An underwater thruster has to stand on a folded 3 mm beam of 316 stainless steel, welded into a cage that carries zinc anodes. Design what goes between them.

- The thruster's body is a plain aluminium tube, 60 mm across. It must be free to slide and turn until its angle is set, then hold.
- Its axis is parallel to the beam's top, 107 mm above it.
- Two M6 x 12 screws come up through the beam, 11 mm to each side of the axis, on a line square to it.
- Thrust: 100 N along the axis, both ways. Motor torque: 1.3 N m, 2.6 at peak.
- It stands in the water drawn by the propeller, so it should be slim.
- Sea water, 80 a year.

A slit ring on a leg does both jobs: loose, it lets the motor slide and turn; one M5 screw through two ears then closes the 3 mm slit. The whole profile can be milled from 25 mm plate, which suits 80 a year. I use 6061, black anodised, so the clamped tube meets its own metal. The foot meets stainless steel; there the cage's anodes protect it, through the screws. Anodising insulates, so the two M6 threads must be tapped after it, to give the screws bare metal.

The ring has a 6 mm wall. The leg is 20 mm wide and 25 mm deep along the thrust. Where the foot begins to widen, 83 mm below the axis, the stress is 100 x 83 / 2083 = 4 MPa, so stiffness and screws govern.

Thrust tips the foot about its edge, 12.5 mm from the screws: 10.7 N m / 12.5 mm = 856 N, or 430 N a screw, easy for M6. The foot widens to 36 mm to leave 4 mm of metal outside each thread. The threads are 11 mm deep, and the screws use 9.

The M5 screw's 8.5 mm head overlaps the fillet between ear and ring by 1.75 mm, and on the bare fillet it would stand 0.3 mm high on that side. So its seat is spot-faced 10 mm across, level with the ear's flat.

The model, in FreeCAD:

```python
"""Lower mount. The origin is on the thruster's axis, which runs along z; +x points down to the beam, whose top is at x = 107."""

import math
import FreeCAD as App
import Part
from FreeCAD import Vector

SIDES = (1, -1)
COARSE = {3: 0.5, 4: 0.7, 5: 0.8, 6: 1, 8: 1.25}
CLEARANCE = {3: 3.4, 4: 4.5, 5: 5.5, 6: 6.6, 8: 9}
SLIP = 0.05
BEAM_TOP = 83
MOTOR_D = 60
CLAMP_L = 25
CLAMP_WALL = 6
EAR_L = 13
EAR_W = 20
SLIT = 3
MOUNT_PITCH = 22
LOWER_AXIS_Z = 190


def drill(at, along, d, depth):
    return Part.makeCylinder(d / 2, depth + 1, at - along, along)


def tapped(at, along, d, depth, through=False):
    hole = drill(at, along, d, depth)
    if through:
        return hole
    pitch = COARSE[d]
    core = Part.makeCylinder((d - pitch) / 2, depth + 2 * pitch, at, along)
    return hole.fuse(core)


def clear(at, along, d, depth):
    """A clearance hole for an M d screw."""
    return drill(at, along, CLEARANCE[d], depth)


def ear_holes(bore):
    """The screw that draws a clamp's slit shut."""
    x = -(bore / 2 + CLAMP_WALL + EAR_L / 2 - 1.5)
    along = Vector(0, -1, 0)
    seat = drill(Vector(x, EAR_W / 2 + 1, 0), along, 10, 1)  # spot-faced out of the fillet, level with the ear's flat
    return [
        clear(Vector(x, EAR_W / 2, 0), along, 5, EAR_W / 2),
        tapped(Vector(x, -SLIT / 2, 0), along, 5, (EAR_W - SLIT) / 2, through=True),
        seat,
    ]


def ring_clamp(bore, length, leg, holes):
    """A slit ring with two ears, on a leg along +x; leg: the corners of one flank, from the ring to the foot."""
    r = bore / 2 + CLAMP_WALL
    ear_end = 1.5 - r - EAR_L
    bottom = -length / 2

    ring = Part.makeCylinder(r, length, Vector(0, 0, bottom))
    ears = Part.makeBox(-ear_end, EAR_W, length, Vector(ear_end, -EAR_W / 2, bottom))
    points = [Vector(c[0], c[1], bottom) for c in leg]
    points += [Vector(c[0], -c[1], bottom) for c in reversed(leg)]
    flanks = Part.Face(Part.makePolygon(points + points[:1])).extrude(Vector(0, 0, length))
    part = ring.multiFuse([ears, flanks]).removeSplitter()

    def upright_edges():
        return [e for e in part.Edges if e.BoundBox.ZLength > length - 0.01]

    # where the ears and the leg meet the ring
    roots = [e for e in upright_edges()
             if abs(math.hypot(e.CenterOfMass.x, e.CenterOfMass.y) - r) < 1e-3]
    part = part.makeFillet(5.5, roots)

    # corners of the ears and of the leg
    for u, v, size in [(ear_end, EAR_W / 2, 2)] + leg[1:-1]:
        corners = [e for e in upright_edges()
                   if abs(e.CenterOfMass.x - u) < 1e-3 and abs(abs(e.CenterOfMass.y) - v) < 1e-3]
        part = part.makeFillet(size, corners)

    part = part.cut(Part.makeCylinder((bore + SLIP) / 2, length + 2, Vector(0, 0, bottom - 1)))
    part = part.cut(Part.makeBox(2 * r, SLIT, length + 2, Vector(-2 * r, -SLIT / 2, bottom - 1)))
    for hole in ear_holes(bore) + holes:
        part = part.cut(hole)
    return part.removeSplitter()


def foot_holes(leg):
    return [tapped(Vector(leg, s * MOUNT_PITCH / 2, 0), Vector(-1, 0, 0), 6, 11) for s in SIDES]


LOWER_LEG = LOWER_AXIS_Z - BEAM_TOP
leg = LOWER_LEG

result = ring_clamp(MOTOR_D, CLAMP_L, [(0, 10), (leg - 24, 10, 8), (leg - 16, 18, 5), (leg, 18)], foot_holes(leg))
Part.show(result)
```
